Please design the arm that carries one end of a bar light beside a conveyor. It stands out level from an upright of 40 x 40 mm slot 10 profile; measure from the upright's outer face. The arm's axis is 506 mm above the deck. A gusset with 60 mm legs supports the joint from below.

The light's pivot block stands on the arm's top face, 526 mm above the deck. Its foot is 100 mm long and 25 mm wide, with two M6 screws 80 mm apart in line with the arm. The foot's middle is normally 110 mm out and must slide 60 mm either way, then clamp. The upright stops it inward; outward, a nut 20 mm long does, jammed in line with the screws.

A fitter may lean on the light's end with 300 N, up to 46 mm beyond its axis. With the light fully out that makes 300 x 0.216 = 65 N m at the upright. Nothing may reach past 285 mm. Yearly need: 600.

A light that slides 120 mm and clamps anywhere wants a slot under it, so the arm is a length of stock 40 x 40 slot 10 profile in 6063-T6, sawn, drilled and anodised. The top slot guides the block's nuts, and the bottom slot takes the gusset's screw.

The length adds up from what stands on it: 100 mm of block, 120 mm of travel and 20 mm of stop nut make 240 mm. A shorter arm would cost travel. It ends 45 mm inside the limit.

One Ø11 hole crosses the profile 25 mm from the upright's end. It takes the barrel of a bought quick connector, whose anchor runs through the core and hooks into the upright's slot. I drill it level, from side to side. It then passes 2 mm below the top slot's floor and leaves the light's track whole.

The outer end has no connector and stays open, so the arm is deburred before anodising.

The model, in FreeCAD:

```python
"""Light arm, along z with its middle on the origin: the upright's outer face is z = -120, y runs level across the arm and x is vertical."""

import FreeCAD as App
import Part
from FreeCAD import Vector

PROFILE, PROFILE_R, PROFILE_BORE = 40, 2, 10
PROFILE_WALL, PROFILE_CELL, CELL_R = 2, 6, 1
SLOT_MOUTH, SLOT_LIP, SLOT_CAVITY, SLOT_SHOULDER, SLOT_FLOOR, SLOT_DEPTH = 10.2, 6, 20, 8.5, 12, 12.5
SLOT_STEP_W, SLOT_STEP_H = 13, 1.2
HALF = PROFILE / 2
CONNECTOR_D, CONNECTOR_AT = 11, 25
ARM_L = 240
SIDES = (-1, 1)


def both_sides(half):
    """An outline from its right half, which is listed upward."""
    return [*half, *[(-x, y) for x, y in reversed(half)]]


def rounded_bar(size, radius, length, x=0, y=0):
    """A square bar along z with rounded corners, centred on (x, y, 0)."""
    bar = Part.makeBox(size, size, length, Vector(x - size / 2, y - size / 2, -length / 2))
    upright = [e for e in bar.Edges if e.BoundBox.ZLength > length / 2]
    return bar.makeFillet(radius, upright)


def profile_bar(length):
    """Slot 10 profile, 40 thick."""
    outline = both_sides([(SLOT_FLOOR / 2, -SLOT_DEPTH), (SLOT_CAVITY / 2, -SLOT_SHOULDER), (SLOT_CAVITY / 2, -SLOT_LIP), (SLOT_MOUTH / 2, -SLOT_LIP),
                          (SLOT_MOUTH / 2, -SLOT_STEP_H), (SLOT_STEP_W / 2, -SLOT_STEP_H), (SLOT_STEP_W / 2, 0)])
    points = [Vector(x, HALF + y, -length / 2) for x, y in outline]
    slot = Part.Face(Part.makePolygon(points + points[:1])).extrude(Vector(0, 0, length))
    slots = [slot.rotated(Vector(0, 0, 0), Vector(0, 0, 1), angle) for angle in (0, 90, 180, 270)]
    bore = Part.makeCylinder(PROFILE_BORE / 2, length, Vector(0, 0, -length / 2))
    cell_at = HALF - PROFILE_WALL - PROFILE_CELL / 2
    corners = [rounded_bar(PROFILE_CELL, CELL_R, length, sx * cell_at, sy * cell_at) for sx in SIDES for sy in SIDES]
    return rounded_bar(PROFILE, PROFILE_R, length).cut([*slots, bore, *corners])


def barrel_holes(length, ends=SIDES):
    """Where the connectors' holes enter a profile's +y face."""
    return [Vector(0, HALF, s * (length / 2 - CONNECTOR_AT)) for s in ends]


ARM_HOLES = barrel_holes(ARM_L, ends=[-1])

part = profile_bar(ARM_L)
for spot in ARM_HOLES:
    part = part.cut(Part.makeCylinder(CONNECTOR_D / 2, PROFILE, spot, Vector(0, -1, 0)))

result = part.removeSplitter()
Part.show(result)
```
